A servo rotor's magnets are wrapped in glass tape 0.4 mm thick. At each end of the rotor the tape runs down a cone onto a straight rim, where it has to be trapped so that it can't unwind or creep off. Design the part that traps it.

The taped rim is 78.8 mm in diameter and 5 mm long. Its outer end is free, and the cone behind it rises to 82.8 mm. The tape is still soft when your part goes on, and is baked afterwards. The complete rotor is then pushed through a stator bore of 84 mm without touching it. It turns at 3000 rpm beside strong magnets, which must not lose field through this part. Two per motor, 10,000 a year.

A plain ring shrunk over the tape clamps it all round and adds no imbalance. Ordinary steel would draw the magnets' field, so it is 304 stainless, turned from tube.

The bore is 78.74 mm, 0.06 mm under the taped rim. Warmed by 150 K it opens by about 0.2 mm, passes over the soft tape and then grips it. Its leading edge has a 0.4 mm chamfer, so that it doesn't scrape the glass.

Outside it measures 83.1 mm. That leaves 0.45 mm all round in the 84 mm bore and a wall of 2.2 mm. Spinning adds little: 8,000 kg/m³ × (12.7 m/s)² is 1.3 MPa. The 5 mm length fills the straight rim and stops where the cone begins.

CAD program (FreeCAD, mm):

```python
"""Bandage ring."""

import FreeCAD as App
import Part
from FreeCAD import Vector

BANDAGE_T = 0.4
END_RIM_D = 78
BAND_D, BAND_L = 83.1, 5


def section(points):
    """Half a section (r, z), to be revolved about z."""
    corners = [Vector(r, 0, z) for r, z in points]
    return Part.Face(Part.makePolygon(corners + corners[:1]))


BAND_BORE = END_RIM_D + 2 * BANDAGE_T - 0.06
BAND_RIM_PATH = [(BAND_D / 2 - 0.5, BAND_L), (BAND_D / 2, BAND_L - 0.5), (BAND_D / 2, 0)]
BAND_BORE_PATH = [(BAND_BORE / 2, BAND_L), (BAND_BORE / 2, 0.4), (BAND_BORE / 2 + 0.4, 0)]

band = section([*BAND_RIM_PATH, *reversed(BAND_BORE_PATH)]).revolve(Vector(0, 0, 0), Vector(0, 0, 1), 360)

result = band
Part.show(result)
```
